- Seals the hinged cover of a robot vacuum cleaner's dust bin.
- Bin rim, seen from above, in mm from the robot's axis: a trough from x = −79.5 to 79.5 and y = −46 to −13.6, joined to a snout from x = −50 to 50 that runs on to y = 21. All corners of this outline are rounded to 5 mm, also the two where the snout joins. The wall is 1.6 mm thick.
- With the cover shut, 1.3 mm remains between its flat underside and the rim.
- A rib under the cover starts 4.2 mm inside the rim's outer edge.
- Up to 4,000 Pa of suction inside.
- Opened daily; fine dust.
- 60,000 a year.

A 1.3 mm gap and a soft seal suggest foam 2 mm thick: shut, it is squeezed by 0.7 mm, or 35 %. That takes up unevenness of the two mouldings without much force on the cover's catch. Suction helps, since 4,000 Pa on about 86 cm² pulls the cover down with 34 N.

The ring follows the rim's outline and is 3.8 mm wide. The wall presses on the outer 1.6 mm. The other 2.2 mm give glue area on the cover and allow for a cover that shuts slightly off its place. The inner edge stays 0.4 mm clear of the rib, which also guides the ring when it is stuck on.

It is a flat shape, so it is cut from sheet with a steel-rule die.

CAD program (build123d, mm):

```python
"""Cover gasket."""

from build123d import *

DRAFT = 0.6
BIN_X = 79.5
SNOUT_X = 50
BIN_REAR = -46
BIN_STEP = -13.6
BIN_FRONT = 21
GASKET_W = 4
THIN_GASKET_T = 2


def poly(*corners):
    """A polygon; a third number rounds that corner."""
    points = [c[:2] for c in corners]
    if sum(a[0] * b[1] - a[1] * b[0] for a, b in zip(points, points[1:] + points[:1])) < 0:
        points.reverse()
    with BuildSketch() as sketch:
        Polygon(*points, align=None)
        for x, y, r in (c for c in corners if len(c) == 3 and c[2]):
            fillet(sketch.vertices().sort_by_distance((x, y, 0))[0], r)
    return sketch.sketch


def mirrored(*corners):
    """A polygon from the corners of its right half."""
    return poly(*corners, *((-x, *rest) for x, *rest in reversed(corners)))


def prism(sketch, start, end, draft=DRAFT, plane=Plane.XY, r=0):
    """The sketch, extruded from one height to another; it narrows on the way by the draft. r rounds the edges of its far end."""
    way, solids = Vector(0, 0, 1 if end > start else -1), []
    for face in sketch.faces():
        solid = Solid.extrude(Pos(0, 0, start) * face, way * abs(end - start))
        if draft:
            sides = [f for f in solid.faces() if abs(f.normal_at().Z) < 0.5]
            solid = solid.draft(sides, Plane((0, 0, start), z_dir=way), draft)
        if r:
            solid = solid.fillet(r, solid.faces().sort_by(Axis((0, 0, 0), way))[-1].edges())
        solids.append(plane * solid)
    return solids


def pad(sketch, start, end, draft=DRAFT, plane=Plane.XY, mode=Mode.ADD, r=0):
    add(prism(sketch, start, end, draft, plane, r), mode=mode)


def bin_plan(inset=0):
    """The outline of the bin's rim, trough and snout in one, moved inward by the inset."""
    x, snout, step, r = BIN_X - inset, SNOUT_X - inset, BIN_STEP - inset, max(5 - inset, 0.5)
    return mirrored((x, BIN_REAR + inset, r), (x, step, r), (snout, step, 5 + inset), (snout, BIN_FRONT - inset, r))


outline = bin_plan() - bin_plan(GASKET_W - 0.2)
thickness = THIN_GASKET_T

with BuildPart() as cut:
    pad(outline, 0, thickness, 0)

result = cut.part
```
